Inverters drive stray currents through a motor's shaft and bearings. At the rear bearing of this motor, one part must break that path and still hold the bearing true. Distances run rearward from the bearing's front face.

- Bearing: 80 mm outside with 1 mm chamfers, 18 mm wide; its outer ring stands still.
- Aluminium housing: 86 mm bore, with a floor at 20 mm that has a 60 mm hole in it.
- A separate insulating washer presses on the bearing's front face and must reach it.
- The bearing has to slide in by hand.
- Radial load: 1,050 N. Thrust toward the floor: 2,060 N, spring preload included, on top of the clamping force of four M6 screws.
- The inner ring and its circlip turn within a 54 mm circle.
- It runs warm, at about 100 °C.
- 1,000 a year.

The part has to insulate, stay round when warm and bear thrust with little creep. Phenolic laminate does all three and turns well from tube. Seat and outside are cut in one chucking, so they run true to each other.

It is a cup with 3 mm walls and a 2 mm end wall. The outside is 86.04 mm, a light press in the housing. Pressing closes the bore by about as much, so I cut that at 80.05 mm, and the bearing still slips in.

The end wall has a 70 mm opening, well clear of the turning parts. The outer ring, less its chamfer, rests on the band from 70 to 78 mm. There 2,060 N on 930 mm² adds 2.2 MPa to the screws' clamping pressure, and the housing's floor backs the wall.

The front edge starts 0.3 mm behind the bearing's face. The washer therefore clamps the bearing and not the sleeve.

The model, in CadQuery:

```python
"""Insulating sleeve. Keeps the inverter's shaft currents out of the rear bearing."""

import cadquery as cq

REAR_BEARING = (40, 80, 18)
SLEEVE_D = 86
SLEEVE_BORE = 70
SLEEVE_T = 2
SLEEVE_FIT = 0.04
SLEEVE_START = 0.3
SLEEVE_PLAY = 0.05  # the sleeve's bore closes by its fit when it is pressed in, and leaves the bearing a slip fit


def turned(*profile):
    """The solid of a (radius, z) outline."""
    return cq.Workplane("XZ").polyline(profile).close().revolve(360, (0, 0, 0), (0, 1, 0))


outside, bore, width = (SLEEVE_D + SLEEVE_FIT) / 2, (REAR_BEARING[1] + SLEEVE_PLAY) / 2, REAR_BEARING[2]

result = turned(
    (bore + 0.5, SLEEVE_START),
    (outside, SLEEVE_START),
    (outside, width + SLEEVE_T - 0.5),
    (outside - 0.5, width + SLEEVE_T),
    (SLEEVE_BORE / 2, width + SLEEVE_T),
    (SLEEVE_BORE / 2, width),
    (bore, width),
    (bore, SLEEVE_START + 0.5),
)
```
